The front end of a sheet guard has to be held to the side of a machine's end plate, and this part stays on the guard when the guard is taken off. Taking the end plate's side face and front face as datum, two M4 threads lie 7 mm back, one 18 mm above the other, the lower one 12 mm above the table. The guard's end is a flat 2 mm steel flange, square to that side. Its front face is 17.5 mm back, and it is flat from 6 to 32 mm out and from the table to well above the threads. A hand leaning on the guard can bring 200 N down, up to 32 mm out. Coolant runs over it, and 120 are used yearly.

Two faces at right angles call for a plain angle. One leg lies on the end plate's side and ends flush with its front. The other reaches 17 mm out in front of the guard's flange, which gives 11 mm of flat overlap for a weld along its edge. Welded on, the bracket cannot be lost, and only two screws have to be undone at this end.

The hand's load runs down in the plane of the leg that reaches out. At 38 mm high and 2 mm thick its section has 2 × 38² / 6 = 481 mm³, and 200 N × 32 mm gives 13 MPa. The leg on the end plate has the harder task, since the same 6400 N mm pull its top away from the plate. It tips about its lower edge, 28 mm below the upper screw, which then holds 6400 / 28 = 229 N. This force bends the sheet over the 5.7 mm from the middle of the other leg's thickness to the edge of the screw's 7.6 mm head. Counting a strip 20 mm high, with 20 × 2² / 6 = 13.3 mm³, that is about 98 MPa. DC01 yields at 140 MPa or more, so 2 mm is enough, though with no great margin. The height also leaves 10 mm from each screw to the edge.

I use DC01, which bends and welds easily, cut by laser and bent once. It is powder coated after welding, together with the guard, so the coat covers the seam. The front corners are rounded to 3 mm for the fitter's hands.

The model, in OpenSCAD:

```openscad
// Guard bracket. Origin: the outer corner, at half height.

$fn = 96;
eps = 0.01;

CLEARANCE = 4.5;  // M4
SHEET = 2;
BEND_R = 2;
BEND_OUT = SHEET + BEND_R;
BRACKET_SCREW_X = -7;
BRACKET_SCREW_ZS = [12, 30];
GUARD_X = -17.5;
BRACKET_H = 38;
BRACKET_LEG = 17;
BRACKET_R = 3;
BRACKET_Z = (BRACKET_SCREW_ZS[0] + BRACKET_SCREW_ZS[1]) / 2;

// A rectangle from the origin to (u, v), rounded at the origin only.
module rounded_corner(u, v, r) {
    hull() {
        translate([r, r]) circle(r);
        translate([r, 0]) square([u - r, v]);
        translate([0, r]) square([u, v - r]);
    }
}

// A bent sheet's section: outer corner at the origin, legs to u and to v.
module angle_section(u, v) {
    difference() {
        rounded_corner(u, v, BEND_OUT);
        translate([SHEET, SHEET]) rounded_corner(u, v, BEND_R);
    }
}

// The bracket seen along y, with the free end's corners rounded.
module end_outline(u, h, r) {
    hull() {
        translate([-eps, -h / 2]) square([u - r + eps, h]);
        for (side = [-1, 1])
            translate([u - r, side * (h / 2 - r)]) circle(r);
    }
}

difference() {
    intersection() {
        linear_extrude(BRACKET_H, center = true)
            angle_section(-GUARD_X, BRACKET_LEG);
        translate([0, BRACKET_LEG + eps, 0])
            rotate([90, 0, 0])
                linear_extrude(BRACKET_LEG + 2 * eps)
                    end_outline(-GUARD_X, BRACKET_H, BRACKET_R);
    }
    for (z = BRACKET_SCREW_ZS)
        translate([BRACKET_SCREW_X - GUARD_X, -eps, z - BRACKET_Z])
            rotate([-90, 0, 0])
                cylinder(d = CLEARANCE, h = SHEET + 2 * eps);
}
```
